This is the upper half of the gearbox that drives both tracks of a toy robot indoors; it meets the lower half in the plane of all the shafts. Measured forward from the output axis, shafts lie at 15.04, 30.88, 44.26 and 57.64 mm and the motors at 70.24; the two trains are 32 wide over their end walls, centred 25 to each side, on 2.5 mm pins (3 mm at 30.88, where a 6.4 mm shift bar slides 6.5 between them and sends a 7 mm wide tongue out forward), with 8 mm output hubs on 5 mm hexagon shafts. The motors, 24.2 by 18.3 by 30.8 with 8 mm bosses, lie outboard, the largest wheel is 22.3 across, the base offers posts at (±45.5, 11) and (±42, 89.74), and a stalled track pushes 77 N up or down at the last mesh; 200,000 a year.

All shafts lie in the joint, so every bearing can be a half-round notch that a straight-opening mould forms without slides. I mould the lid in ABS, whose low shrinkage keeps the shaft centres true. Notches for the 2.5 mm pins are 2.65 across.

The roof stands 11.8 above the joint, which leaves 0.6 over the largest wheel. The roof is 1.8 thick and the walls are 2. Partitions separate the fork, the trains and the motors and, with short ribs, carry the notches, and a further rib in each train stops the output gear sideways. Two ribs bear on each motor's flat and keep it from turning. Each motor's bay is 31.2 long at the joint, 0.4 more than the can. Its draft leaves 31.0 at the height of the flat, and so 0.2 of play; a bay of just the can's length would narrow to 30.6 there and jam on the motor. The lower half needs the same room, so I ask its designer to move the outer end wall of each bay 0.4 outward too, to lie flush with mine.

The 77 N tries to part the halves. Three screws in deep wells close them, one of them between the two output gears, 1 mm from their axis. Four ears, 2.5 thick, sit over the base's posts. Each has a tapered spigot, 5.2 across and 1.2 high, that lines the lid up with the lower half.

CAD program (build123d, mm):

```python
"""Track gearbox lid. z runs up from the joint and y to the rear; the output axis lies at y = 119."""

import math
from build123d import *

def tan(degrees):
    return math.tan(math.radians(degrees))


def rect(x0, x1, y0, y1, r=0):
    return [(x0, y0, r), (x1, y0, r), (x1, y1, r), (x0, y1, r)]


def both_sides(half):
    """Corners of the +x half, followed by their mirror images."""
    return [*half, *((-x, y, r) for x, y, r in reversed(half) if x)]


DRAFT = 1
RIB_DRAFT = 0.6
BOX_COVE = 0.9
ROOT_R = 0.45
PLAY = 0.3
PILOT = 2.3
CLEAR = 3.2
SCREW_HEAD = 6.4
POST_D = 6
WELL_D = 9.4
SHELF = 2.5
SPIGOT_D, SPIGOT_H, SPIGOT_TAPER, LOCATE = 5.2, 1.2, 8, 0.06  # tapered spigots on the ears line up the two halves with this play
FRONT_AXLE = -73
AXLE_PITCH = 48
AXLES = 5
AXLE_Y = [FRONT_AXLE + k * AXLE_PITCH for k in range(AXLES)]
FINE = 0.6
COARSE = 0.8
MOTOR_TEETH = 10
REDUCTION = (32, 12)
CLUSTER = (32, 15)
LAY = (24, 11)
OUTPUT_TEETH = 26
LIFT = 0.3  # profile shift of the loaded pinions, in modules
OUTPUT_Y = AXLE_Y[-1]
LAY_Y = OUTPUT_Y - COARSE * ((OUTPUT_TEETH + LAY[1]) / 2 + LIFT)
CLUSTER_Y = LAY_Y - COARSE * ((LAY[0] + CLUSTER[1]) / 2 + LIFT)
SECOND_Y = CLUSTER_Y - FINE * ((CLUSTER[0] + REDUCTION[1]) / 2 + LIFT)
FIRST_Y = SECOND_Y - FINE * (sum(REDUCTION) / 2 + LIFT)
MOTOR_Y = FIRST_Y - FINE * (REDUCTION[0] + MOTOR_TEETH) / 2
TRAIN_X = 25
TRAIN_W = 32
SHIFT = 6.5
BOX_WALL, TRACK_BOX_H, EAR_T = 1.8, 13.6, 2.5
GEAR_PIN = 2.5
TRACK_BOX = both_sides([(74.2, MOTOR_Y - 15, 3), (74.2, MOTOR_Y + 15, 3), (TRAIN_X + TRAIN_W / 2, MOTOR_Y + 15, 0), (TRAIN_X + TRAIN_W / 2, OUTPUT_Y + 14, 3)])
TRACK_EARS = [(side * x, y) for side in (1, -1) for x, y in ((45.5, 108), (42, MOTOR_Y - 19.5))]
TRACK_CLOSERS = [(-20, MOTOR_Y - 6), (20, MOTOR_Y - 6), (0, OUTPUT_Y - 1)]
FORK_D = 6.4
CLUSTER_SHAFT = 3
TONGUE_W = 7  # the fork's tongue is a leaf spring: it presses a cluster on with 5 N until its teeth find their gaps
MOTOR_280 = (24.2, 18.3, 30.8, 6, 3.5, 10, 8, 2)
MOTOR_ROOM = 0.4  # a bay's extra length at the joint; its draft takes half of this by the height of the can's flat


def outline(corners, inset=0, z=0):
    """A closed wire through corners (x, y, radius), moved inward by inset."""
    points = [Vector(x, y, z) for x, y, _ in corners]
    hand = math.copysign(1, sum(a.cross(b).Z for a, b in zip(points, points[1:] + points[:1])))
    bends = []
    for k, point in enumerate(points):
        come, go = (point - points[k - 1]).normalized(), (points[(k + 1) % len(points)] - point).normalized()
        turn = math.atan2(come.cross(go).Z, come.dot(go))
        left = Vector(0, 0, 1).cross(come + go).normalized()
        point += left * (hand * inset / math.cos(turn / 2))
        r = corners[k][2] and max(corners[k][2] - inset * hand * math.copysign(1, turn), 0.3)
        reach = r * abs(math.tan(turn / 2))
        bends.append((point - come * reach, point + left * math.copysign(r / math.cos(turn / 2) - r, turn), point + go * reach))
    edges = []
    for bend, after in zip(bends, bends[1:] + bends[:1]):
        if (bend[0] - bend[2]).length > 1e-6:
            edges.append(Edge.make_three_point_arc(*bend))
        edges.append(Edge.make_line(bend[2], after[0]))
    return Wire(edges)


def block(corners, z0, z1, inset=0, draft=DRAFT, edge=0):
    """The outline at z0, drawn to z1 and narrowing by the draft; edge rounds the far end."""
    solid = Solid.make_loft([outline(corners, inset, z0), outline(corners, inset + abs(z1 - z0) * tan(draft), z1)], ruled=True)
    return solid.fillet(edge, solid.faces().sort_by(Axis.Z)[-1 if z1 > z0 else 0].edges()) if edge > 0 else solid


def peg(d, z0, z1, at=(0, 0), draft=0):
    """Round, d across at z0, narrowing toward z1 by the draft (widening if that is negative)."""
    plane, h = Plane((*at, z0), (1, 0, 0), (0, 0, z1 - z0)), abs(z1 - z0)
    return Solid.make_cone(d / 2, d / 2 - h * tan(draft), h, plane) if draft else Solid.make_cylinder(d / 2, h, plane)


def rod(d, start, end):
    way = Vector(end) - Vector(start)
    return Solid.make_cylinder(d / 2, way.length, Plane(start, z_dir=way))


def bar(x0, x1, y0, y1, z0, z1):
    return Solid.make_box(abs(x1 - x0), abs(y1 - y0), abs(z1 - z0), Plane((min(x0, x1), min(y0, y1), min(z0, z1))))


def rib(x0, x1, y0, y1, tip, root):
    """A wall of these sizes at its free edge, thickening toward its root."""
    return block(rect(x0, x1, y0, y1), tip, root, draft=-RIB_DRAFT)


def inside_corners(part, length=0):
    """The edges, from that length up, at which two faces meet in a sharp inside corner."""
    sides = {}
    for face in part.faces():
        for edge in face.edges():
            if edge.length > length:
                sides.setdefault(edge, []).append(face.normal_at(edge @ 0.5))
    return ShapeList(edge for edge, normals in sides.items() if normals[0].cross(normals[-1]).dot(edge % 0.5) < -0.7)


def at_height(edges, z):
    return [edge for edge in edges if all(abs((edge @ t).Z - z) < 0.01 for t in (0, 0.5, 1))]


def posts(spots, tip, root, d=POST_D):
    return [peg(d, tip, root, at, -RIB_DRAFT) for at in spots]


def pilots(spots, mouth, floor, d=PILOT):
    return [peg(d, mouth, floor, at, RIB_DRAFT) for at in spots]


def holes(spots, z0, z1, d):
    return [peg(d, z0, z1, at) for at in spots]


def wells(spots, top, foot=0):
    """Counterbores from outside a shell, down to the shelf that a screw's head bears on."""
    return [s for at in spots for s in (peg(SCREW_HEAD, foot + SHELF, top, at, -RIB_DRAFT), peg(CLEAR, foot - 1, foot + SHELF + 1, at))]


def spigots(spots):
    """On the ears of a gearbox's lid."""
    return [peg(SPIGOT_D, 0, -SPIGOT_H, at, SPIGOT_TAPER) for at in spots]


def spigot_seats(spots):
    return [peg(SPIGOT_D + LOCATE, 0, SPIGOT_H + 0.1, at, SPIGOT_TAPER) for at in spots]


def ears(spots, body):
    """Flat lugs in the parting, each reaching in to the case's wall."""
    solids = []
    for at in spots:
        near = body.closest_points(Vertex(*at, 0))[0]
        reach = (near - Vector(*at)).length + 1.2
        turn = math.degrees(math.atan2(near.Y - at[1], near.X - at[0]))
        solids.append(Pos(*at) * Rot(0, 0, turn) * block([(-4, -4, 3.9), (reach, -4, 0), (reach, 4, 0), (-4, 4, 3.9)], 0, EAR_T))
    return solids


def terminal_slots(motor, plane):
    """Room for a motor's rear bearing and terminals; the plane lies on the can's end."""
    d, boss = motor[0], motor[6]
    return [plane * s for s in (peg(boss + 0.15, -0.5, 4), *(peg(3.4, -0.5, 4, (side * d * 0.33, 0)) for side in (1, -1)))]


TRAIN_IN, TRAIN_OUT = TRAIN_X - TRAIN_W / 2, TRAIN_X + TRAIN_W / 2


def track_box_seats():
    """Notches in the parting, for shafts, motors and the fork."""
    seat = lambda d, y, x0, x1: rod(d, (x0, y, 0), (x1, y, 0))
    front = TRACK_BOX[0][1]
    slot = (SHIFT + TONGUE_W) / 2 + 0.3
    seats = [bar(-slot, slot, front - 1, front + 3, -1, 1.7), seat(FORK_D + 0.2, CLUSTER_Y, -TRAIN_IN - 3, TRAIN_IN + 3), seat(6.6, OUTPUT_Y, -TRAIN_OUT - 1, -TRAIN_OUT + 3)]
    for s in (1, -1):
        mid = s * TRAIN_X
        seats += [seat(GEAR_PIN + 0.15, SECOND_Y, mid - s * 10, mid + s * 13), seat(GEAR_PIN + 0.15, FIRST_Y, mid - s * 7, mid + s * 17), seat(GEAR_PIN + 0.15, LAY_Y, mid - 10, mid + 17),
                  seat(CLUSTER_SHAFT + 0.12, CLUSTER_Y, s * (TRAIN_OUT - 3), s * (TRAIN_OUT + 1)),
                  seat(8 + PLAY, OUTPUT_Y, mid + 13, mid + 17), seat(6.6, OUTPUT_Y, mid - 2, mid + 2), seat(MOTOR_280[6] + 0.1, MOTOR_Y, s * (TRAIN_OUT - 3), s * (TRAIN_OUT + 1)),
                  *terminal_slots(MOTOR_280, Plane((s * (TRAIN_OUT + MOTOR_280[2]), MOTOR_Y, 0), (0, 1, 0), (s, 0, 0)))]
    return seats


def track_box_rooms():
    """Between walls and partitions: one for the fork, and one for each train and each motor."""
    front, rear, r = MOTOR_Y - 13, OUTPUT_Y + 12, BOX_COVE + 0.2
    rooms = [rect(-TRAIN_IN, TRAIN_IN, front, rear, r)]
    for s in (1, -1):
        left, right = (s * TRAIN_X + x for x in (-1.2, 0.8))  # a rib between them stops the output gear sideways
        x0, x1 = (s * TRAIN_X + way * (TRAIN_W / 2 - 2) for way in (-1, 1))
        rooms += [[(x0, front, r), (x1, front, r), (x1, rear, r), (right, rear, r), (right, OUTPUT_Y - 6, 0.5), (left, OUTPUT_Y - 6, 0.5), (left, rear, r), (x0, rear, r)],
                  rect(s * TRAIN_OUT, s * (TRAIN_OUT + MOTOR_280[2] + MOTOR_ROOM), front, MOTOR_Y + 13, r)]
    return [block(room, 0, TRACK_BOX_H - BOX_WALL, draft=RIB_DRAFT, edge=BOX_COVE) for room in rooms]


lid = True

floor = TRACK_BOX_H - 1
form = block(TRACK_BOX, 0, TRACK_BOX_H, draft=RIB_DRAFT, edge=BOX_WALL + BOX_COVE)
with BuildPart() as box:
    add([form, *ears(TRACK_EARS, form)])
    add(track_box_rooms(), mode=Mode.SUBTRACT)
    for s in (1, -1):
        mid = s * TRAIN_X
        add([*(rib(mid + s * x, mid + s * (x + 2), y - 2.4, y + 2.4, 0, floor) for x, y in ((-9.3, SECOND_Y), (10.3, SECOND_Y + 0.2), (-5.8, FIRST_Y))),
             rib(mid - 8.8, mid - 6.8, LAY_Y - 3.5, LAY_Y + 3.5, 0, floor),
             *(rib(s * (TRAIN_OUT + 4), s * (TRAIN_OUT + MOTOR_280[2] - 7), MOTOR_Y + y - 0.8, MOTOR_Y + y + 0.8, MOTOR_280[1] / 2 + 0.03, floor) for y in (-5, 5))])
    add(posts(TRACK_CLOSERS, 0, floor, WELL_D if lid else POST_D))
    fillet(at_height(inside_corners(box.part), TRACK_BOX_H - BOX_WALL), ROOT_R)
    if lid:
        add(spigots(TRACK_EARS))
        add(wells(TRACK_CLOSERS, TRACK_BOX_H + 1), mode=Mode.SUBTRACT)
    else:
        add([*spigot_seats(TRACK_EARS), *pilots(TRACK_CLOSERS, 0, floor - 1)], mode=Mode.SUBTRACT)
    add([*track_box_seats(), *holes(TRACK_EARS, -2, 4, CLEAR)], mode=Mode.SUBTRACT)

result = box.part
```
